A plate that closes each end of a revolving lamp door and joins the door to its pivot. The origin is the turning axis; x points out of the robot, y across the door.

- Door body: a hollow profile 147 mm wide. Its front is an arc from x = 33 in the middle to x = 16 at the edges. Screw ports at (16.5, ±58).
- Pivots: a 14 mm spigot on the axis and two M3 threads at (0, ±12). The lower one is hollow for lamp wires.
- Upper end only: two M6 stop screws at (−6.4, −44.8) and (−6.4, 35.2). They meet a fixed pin with up to 63 N: the motor's peak of 2 N m on a lever of 32 mm.
- The lamp socket behind the profile reaches back to x = −18.5 over y = ±22.
- Everything that turns must stay within 77 mm of the axis.
- Mist and UV-C reach it.
- 1,800 a year, two per door.

Upper and lower ends differ only in the stop screws, so I give every plate both stop holes and make a single part; at the lower end they stay empty.

It is flat 5052 aluminium, 4 mm thick, laser-cut, tumbled and powder-coated. No bend is needed, and one cut makes the outline and all holes but the 3.4 mm ones, which are narrower than the plate is thick and are drilled. The front edge repeats the profile's curve, so the door looks continuous. At the back the outline reaches x = −24 over ±20 mm and covers the lamp and its socket from above and below. The farthest corner lies 75.3 mm from the axis, inside the 77 mm allowed.

A 14.3 mm hole centres the pivot's spigot, and two 3.4 mm holes pass its screws. Those for the profile are 4.5 mm. The stop screws get 6.2 mm, a close fit, because they take a side load.

The part in FreeCAD (millimetres):

```python
"""Door end."""

import math

import FreeCAD as App
import Part
from FreeCAD import Vector

BODY_R = 205
DOOR_R = 172
DOOR_W = 147
DOOR_END_T = 4
DOOR_BACK = [(-10, -64), (12, -32), (12, 32), (-10, 64)]  # the lamp's trough
DOOR_PORTS = [(16.5, -58), (16.5, 58)]
DOOR_CROWN = 3  # its edges lie so far under the skin, which slides on over them
DOOR_HUB_SCREW = 12
DOOR_SPIGOT = 14
DOOR_LUGS = [(-6.4, -44.8), (-6.4, 35.2)]


def chord(r, y):
    return math.sqrt(r * r - y * y)


def door_outline(back):
    edge = chord(BODY_R - DOOR_CROWN, DOOR_W / 2) - DOOR_R
    crown = Part.Arc(Vector(edge, DOOR_W / 2, 0), Vector(BODY_R - DOOR_R, 0, 0), Vector(edge, -DOOR_W / 2, 0))
    points = [(edge, -DOOR_W / 2), (DOOR_BACK[0][0], 3 - DOOR_W / 2), *back, (DOOR_BACK[0][0], DOOR_W / 2 - 3), (edge, DOOR_W / 2)]
    sides = Part.makePolygon([Vector(x, y, 0) for x, y in points])
    return Part.Face(Part.Wire([crown.toShape()] + sides.Edges))


def pierced(outline, thick, *patterns):
    """A plate on z = 0 with holes, given as {diameter: spots}."""
    plate = outline.extrude(Vector(0, 0, thick))
    holes = [
        Part.makeCylinder(d / 2, thick + 2, Vector(x, y, -1))
        for pattern in patterns
        for d, points in pattern.items()
        for x, y in points
    ]
    return plate.cut(holes)


DOOR_HUB_SCREWS = [(0, -DOOR_HUB_SCREW), (0, DOOR_HUB_SCREW)]

result = pierced(door_outline([(-24, -20), (-24, 20)]), DOOR_END_T, {6.2: DOOR_LUGS, 4.5: DOOR_PORTS, 3.4: DOOR_HUB_SCREWS, DOOR_SPIGOT + 0.3: [(0, 0)]})
Part.show(result)
```
